Where the battery's series chain turns a corner, one pair of cells must be joined to the next. Take the middle of cell A's end face as datum; all four end faces lie level. B is at (19.2, 0), C at (9.6, 16.6) and D at (38.4, 0). A and C form one pair, B and D the next, and each cell carries up to 12 A.

A plastic frame surrounds the strip in a recess 1.4 deep that follows its outline with 0.3 of room. The frame has one spot that must stay solid, because it takes about 200 N of water load: its middle is at (9.6, 5.5), and it joins the rest of the frame across the line from A to C.

The strip stays dry. Each battery has two such corners, which makes 40,000 strips a year.

Every current can pass through cell B, so the strip has three arms, from B to A, to C and to D. The direct arm from A to C is left out: it would cut the frame's loaded spot off from the rest. The nearest arm edges stay 5.5 - 3.5 = 2.0 from the middle of that spot.

Each arm carries the 12 A of one cell. At 7 wide and 0.3 thick that is 12 / 2.1 = 5.7 A/mm², with a loss of 0.02 W an arm in copper. The ends are rounded about the cells' middles, which gives each weld a full 7 mm pad.

The strip is flat, so it can be turned over for a corner of the other hand. It is blanked from 0.3 copper, thin enough for laser welding, and lies 1.1 under the frame's face.

The model, in build123d:

```python
"""Turn strip."""

import math
from build123d import *

UP = (0, 0, 1)
CELL_PITCH = 19.2
CELL_ROW = CELL_PITCH * math.sin(math.radians(60))
STRIP_T = 0.3
STRIP_W = 7
END_SPOTS = [(0, 0), (CELL_PITCH, 0)]
LINK_SPOTS, TURN_SPOTS = [[*END_SPOTS, (CELL_PITCH / 2, CELL_ROW), last] for last in ((1.5 * CELL_PITCH, CELL_ROW), (2 * CELL_PITCH, 0))]


def strip_outline(spots, width=STRIP_W):
    """An arm between each two neighbours. A turn strip has only the three from its middle cell, B, and leaves the frame's solid spot between A, B and C free."""
    arms = [(a, b) for a in spots for b in spots if a < b and math.dist(a, b) < CELL_PITCH + 1]
    middles = [spot for spot in spots if sum(spot in arm for arm in arms) == 3]
    with BuildSketch() as outline:
        for a, b in arms:
            if len(middles) != 1 or middles[0] in (a, b):
                with Locations(Pos((a[0] + b[0]) / 2, (a[1] + b[1]) / 2) * Rot(0, 0, math.degrees(math.atan2(b[1] - a[1], b[0] - a[0])))):
                    SlotCenterToCenter(CELL_PITCH, width)
    return Face(outline.sketch.face().outer_wire())


spots = TURN_SPOTS

with BuildPart() as strip:
    extrude(strip_outline(spots), STRIP_T, UP)

result = strip.part
```
